Every cable of a robot enters at the rear of its base, through a plate that closes the electrical box. Sizes are y across from the robot's centre line and z up from its feet.
- Box opening: y -362 to 362, z 44 to 172, with a foam seal round it. Eight M6 bosses at y ±381, z 45 and 180, and at y ±140, z 30 and 188.
- A hood leaves y ±407 and z up to 212.
- Power socket at (265, 100): body 84 x 34, four M4 screws at ±51.5, ±16.
- Signal socket, M20x1.5, at (150, 100).
- Exchangeable socket plate, centred at (-40, 120): M4 screws at ±68, ±63; its seal needs the face outside 116 x 108.
- Circuit board behind, centred at (-250, 132): M3 at ±60, ±30; five buttons 18 above its middle at 24 pitch, with boots for 8 mm holes.
- Plugging by hand, dust, hose-down. 500 a year.

The sockets are screwed on from outside, and no nut behind the plate can be reached once the box is closed, so the plate itself has to hold the threads. That sets the thickness. Four millimetres give an M4 screw one full diameter of thread, and keep the plate stiff between its screws when somebody pushes a heavy plug in.

Mild steel S235 cuts cleanly, taps well and takes paint. One laser programme makes the outline of 792 x 190 and all openings, among them 86 x 35 for the power socket, 116 x 108 for the socket plate, five 8 mm holes for the boots. Then eight M4 threads and one M20x1.5 are tapped.

The outline reaches well past the box opening on all sides, so the foam has a broad land, and the eight 6.6 mm holes sit in that land. It stays 11 mm inside the hood at each end and 4 mm below its roof. The plate is flat, since a fold would only get in the way of the seal.

The model, in FreeCAD:

```python
"""Connector plate. It lies flat: x is the robot's y, y is the robot's z from its feet, and the outside faces up, at z = 4."""

import FreeCAD as App
import Part
from FreeCAD import Vector

CLEAR = {3: 3.4, 4: 4.5, 5: 5.5, 6: 6.6, 8: 9, 10: 11, 12: 13.5, 16: 17.5, 24: 25}
SIDES = (-1, 1)


def oblong(u0, u1, v0, v1, r, z0, z1):
    """A block from z0 to z1 with its upright edges rounded."""
    block = Part.makeBox(u1 - u0, v1 - v0, z1 - z0, Vector(u0, v0, z0))
    upright = [e for e in block.Edges if e.BoundBox.ZLength > (z1 - z0) / 2]
    return block.makeFillet(r, upright)


BRAKE_BOARD = (130, 70)
PANEL_SCREWS = [(s * y, z) for s in SIDES for y, z in ((381, 45), (381, 180), (140, 30), (140, 188))]


def board_holes(size):
    return [(a * (size[0] / 2 - 5), b * (size[1] / 2 - 5)) for a in SIDES for b in SIDES]


BUTTONS = [(x, 18) for x in range(-48, 49, 24)]  # enable, and axes 1 to 4
PANEL_T = 4
POWER_INLET = (265, 100)
SIGNAL_INLET = (150, 100)
BRAKE_AT = (-250, 132)
POWER_HOLES = [(a * 51.5, b * 16) for a in SIDES for b in SIDES]  # bulkhead housing, size 16 B
USER_PLATE_HOLES = [(u, v) for u in (-108, 28) for v in (57, 183)]
USER_WINDOW = (-98, 18, 66, 174, 6)
PANEL_OUTLINE = (-396, 396, 18, 208, 6)

u, v = POWER_INLET
holes = [(y, z, CLEAR[6]) for y, z in PANEL_SCREWS]
holes += [(BRAKE_AT[0] + a, BRAKE_AT[1] + b, d) for spots, d in ((BUTTONS, 8), (board_holes(BRAKE_BOARD), CLEAR[3])) for a, b in spots]

# threads, at their outer diameter: M4, and M20 x 1.5
holes += [(u + a, v + b, 4) for a, b in POWER_HOLES]
holes += [(a, b, 4) for a, b in USER_PLATE_HOLES]
holes.append((*SIGNAL_INLET, 20))

openings = [
    oblong(u - 43, u + 43, v - 17.5, v + 17.5, 3, -1, PANEL_T + 1),
    oblong(*USER_WINDOW, -1, PANEL_T + 1),
]
openings += [Part.makeCylinder(d / 2, PANEL_T + 2, Vector(x, y, -1)) for x, y, d in holes]

result = oblong(*PANEL_OUTLINE, 0, PANEL_T).cut(openings)
Part.show(result)
```
